Each wooden cover of a gift book carries four bright, U-shaped ornaments on its outer face, open toward the spine. Design one of them.
- Its two ends go down into eyelets with centres 43.5 mm apart and a 3.5 mm bore. The eyelets are 3.2 mm long, and their flanges stand 0.4 mm above the wood.
- Under each eyelet is a recess 3.2 mm deep, which reaches 5 mm from the eyelet's centre toward the crown. Nothing may stand out of it, as a page lies there.
- A 1.5 mm cord is threaded later through the spine side of each bore, and must fit beside the ornament.
- The crown's centreline lies 39 mm from the line of the eyelet centres. A cord loop with 1.7 mm of room holds it down on the wood.
- When the book lies down, part of its weight, under 2 N, presses on the crown through this loop. The ornament must not lift out when a sleeve catches it.
- It is handled indoors and must stay bright.

Eight hundred are needed a year.

With the cord in place, 2 mm of the bore is left, and the tie has room for 1.7 mm, so I choose 1.5 mm wire. Soft 304 stainless bends tightly and stays bright without plating.

To lock without a fastener, each leg ends in a foot turned toward the crown. From the back of the leg to the tip is 3.05 mm, so it drops through the empty 3.5 mm bore. The bow then slides 2 mm toward the crown, and the foot reaches 1.5 mm under the eyelet. The later cord leaves only 0.5 mm of return play, so it stays hooked. The legs put the foot's centre 5.2 mm below the bow's own centreline, which clears the eyelet above and keeps more than 1 mm from the page.

The U is 38 mm deep: short straights, flanks of 35 mm radius and a crown of 19.7 mm. These are only arcs and straights, for a wire bender. The small bends have a 0.75 mm inside radius, half the wire. Tumbling takes off the burrs.

CAD program (FreeCAD, mm):

```python
"""Bow. The U lies in z = 0 with its crown toward +x; the legs point down from x = 0, which is 1 mm nearer to the crown than the eyelet centres."""

from math import cos, radians, sin
import FreeCAD as App
import Part
from FreeCAD import Vector

FAR = 25
CROWN = 64
SPAN = 43.5
WIRE, FLANK_R, FLANK_ANGLE = 1.5, 35, 30
LEG, FOOT, LEG_R = 5.2, 2.3, 1.5  # each foot passes its empty eyelet and hooks under it
BORE = 3.5
LEG_X = FAR + (BORE - WIRE) / 2
BOW_DEPTH = CROWN - LEG_X
CROWN_R = (SPAN / 2 - FLANK_R) / cos(radians(FLANK_ANGLE)) + FLANK_R
BOW_STRAIGHT = BOW_DEPTH - CROWN_R - (FLANK_R - CROWN_R) * sin(radians(FLANK_ANGLE))


def round_stock(path, start, direction, diameter):
    """Round wire along a path."""
    profile = Part.Wire(Part.Circle(start, direction, diameter / 2).toShape())
    return path.makePipeShell([profile], True, False, 1)


y = -SPAN / 2


def flank_point(angle):
    """Point on the flank, at an angle from its start."""
    return Vector(
        BOW_STRAIGHT + FLANK_R * sin(radians(angle)),
        y + FLANK_R * (1 - cos(radians(angle))),
        0,
    )


bend = LEG_R * (1 - cos(radians(45)))  # inset of the middle of a leg bend
flank_end = flank_point(FLANK_ANGLE)

# two points make a line, three an arc
side = [
    [Vector(FOOT, y, -LEG), Vector(LEG_R, y, -LEG)],
    [Vector(LEG_R, y, -LEG), Vector(bend, y, bend - LEG), Vector(0, y, LEG_R - LEG)],
    [Vector(0, y, LEG_R - LEG), Vector(0, y, -LEG_R)],
    [Vector(0, y, -LEG_R), Vector(bend, y, -bend), Vector(LEG_R, y, 0)],
    [Vector(LEG_R, y, 0), Vector(BOW_STRAIGHT, y, 0)],
    [Vector(BOW_STRAIGHT, y, 0), flank_point(FLANK_ANGLE / 2), flank_end],
]
crown = [flank_end, Vector(BOW_DEPTH, 0, 0), Vector(flank_end.x, -flank_end.y, 0)]
other_side = [[Vector(p.x, -p.y, p.z) for p in reversed(points)] for points in reversed(side)]

# foot, leg and straight with their bends, flank, crown, then back down the other side
edges = []
for points in side + [crown] + other_side:
    if len(points) == 2:
        edges.append(Part.LineSegment(*points).toShape())
    else:
        edges.append(Part.Arc(*points).toShape())
path = Part.Wire(edges)

result = round_stock(path, side[0][0], Vector(-1, 0, 0), WIRE)
Part.show(result)
```
